A mower charges at 3 A when a sprung dock pin presses on this contact with 10 N, outdoors and often wet. An M4 screw from below clamps it to a flat plastic deck over an O-ring in an 8.8 mm recess; from the screw's axis and the deck's face (x rearward, z up), two ribs stand 22.6 mm apart at the sides, and the pin arrives along x, at z 21, to meet a face at x −41. The deck ends at about x −24, a flange overhead starts at z 48, and 40,000 are needed a year.

The pin needs an upright face well ahead of the screw, so the part is a simple L. I stamp it from 1.5 mm phosphor bronze, which conducts, springs back and resists wet, and plate it with nickel.

It is 22 mm wide, leaving 0.3 mm to each rib, so it can't turn while the screw is tightened. The upright is 34 mm high and flat from 6 mm up, which gives the pin 16.5 mm of flat below its centre and 11.5 mm above.

The pin pushes 21 + 1.5 = 22.5 mm above the underside and bends the foot with 10 × 22.5 = 225 Nmm. Over a section of 22 × 1.5 mm that is 27 MPa, far below yield.

The bend has an inside radius of 4.5 mm, three times the thickness, to spare the hard strip from cracks. The foot runs 9 mm past the screw's axis and covers the whole O-ring recess.

CAD program (FreeCAD, mm):

```python
"""Charging contact. The origin is on the screw's axis at the foot's underside, 1.5 below the deck's face."""

import math
import FreeCAD as App
import Part
from FreeCAD import Vector

CONTACT_X = -418
CONTACT_FACE = -459
CONTACT_T = 1.5

CONTACT_WIDTH, CONTACT_TAIL, CONTACT_RISE, CONTACT_BEND, CONTACT_HOLE = 22, 9, 34, 4.5, 4.3

face = CONTACT_FACE - CONTACT_X


def point(x, z):
    """A point of the side view, on the contact's -Y side."""
    return Vector(x, -CONTACT_WIDTH / 2, z)


# Both bends share one centre
outer = CONTACT_BEND + CONTACT_T
bend_x, bend_z = face + outer, outer
diagonal = math.sqrt(0.5)

profile = Part.Wire([
    Part.makePolygon([
        point(bend_x, 0),
        point(CONTACT_TAIL, 0),
        point(CONTACT_TAIL, CONTACT_T),
        point(bend_x, CONTACT_T),
    ]).Edges[i] for i in range(3)
] + [
    Part.Arc(
        point(bend_x, CONTACT_T),
        point(bend_x - CONTACT_BEND * diagonal, bend_z - CONTACT_BEND * diagonal),
        point(face + CONTACT_T, bend_z),
    ).toShape(),
    Part.LineSegment(point(face + CONTACT_T, bend_z), point(face + CONTACT_T, CONTACT_RISE)).toShape(),
    Part.LineSegment(point(face + CONTACT_T, CONTACT_RISE), point(face, CONTACT_RISE)).toShape(),
    Part.LineSegment(point(face, CONTACT_RISE), point(face, bend_z)).toShape(),
    Part.Arc(
        point(face, bend_z),
        point(bend_x - outer * diagonal, bend_z - outer * diagonal),
        point(bend_x, 0),
    ).toShape(),
])

contact = Part.Face(profile).extrude(Vector(0, CONTACT_WIDTH, 0))
hole = Part.makeCylinder(CONTACT_HOLE / 2, CONTACT_T)

result = contact.cut(hole)
Part.show(result)
```
